Two aluminium uprights of a parcel locker's mast are tied together by three crossbars and a diagonal, and this part joins each bar's end to an upright. The upright offers a flat face 110 mm wide with a 10 mm wall that can be threaded anywhere; the crossbars are aluminium tubes 100 mm wide and 50 mm high that meet it squarely, and the diagonal is a 50 mm square tube that meets it 50 degrees off square, with a footprint 50 mm wide and 78 mm high. When the mast runs into its end stop, the diagonal carries up to about 7.4 kN. One design should serve all eight ends, which makes 1,200 a year.

The screws have to miss two different footprints. Four M8 screws at ±36 mm across and ±43 mm up do so: their 16 mm washers pass 10 mm above and below a crossbar, and 3 mm beside the diagonal. One pattern therefore fits every end.

That sets the plate at 110 x 114 mm, as wide as the upright. It is 9.53 mm thick 6061-T6, which welds to the aluminium bars. The diagonal's 7.4 kN pulls away from the face with 7.4 × cos 50° = 4.8 kN, or 1.2 kN a screw, which 9 mm of thread in aluminium holds.

Laser cutting gives outline and 9 mm holes in one step, and nothing needs machining. Plate and bar are left bare after welding.

CAD program (CadQuery, mm):

```python
"""End plate."""

import cadquery as cq

THICK = 9.53
CLEAR = {3: 3.4, 4: 4.5, 5: 5.5, 6: 6.6, 8: 9, 10: 11}  # ISO 273 medium clearance holes
MAST_W = 110
END_PLATE_SCREWS = [(y, z) for y in (-36, 36) for z in (-43, 43)]

result = (
    cq.Workplane("YZ")
    .rect(MAST_W, MAST_W + 4)
    .extrude(THICK)
    .edges("|X")
    .fillet(6)
    .cut(cq.Workplane("YZ").pushPoints(END_PLATE_SCREWS).circle(CLEAR[8] / 2).extrude(THICK))
)
```
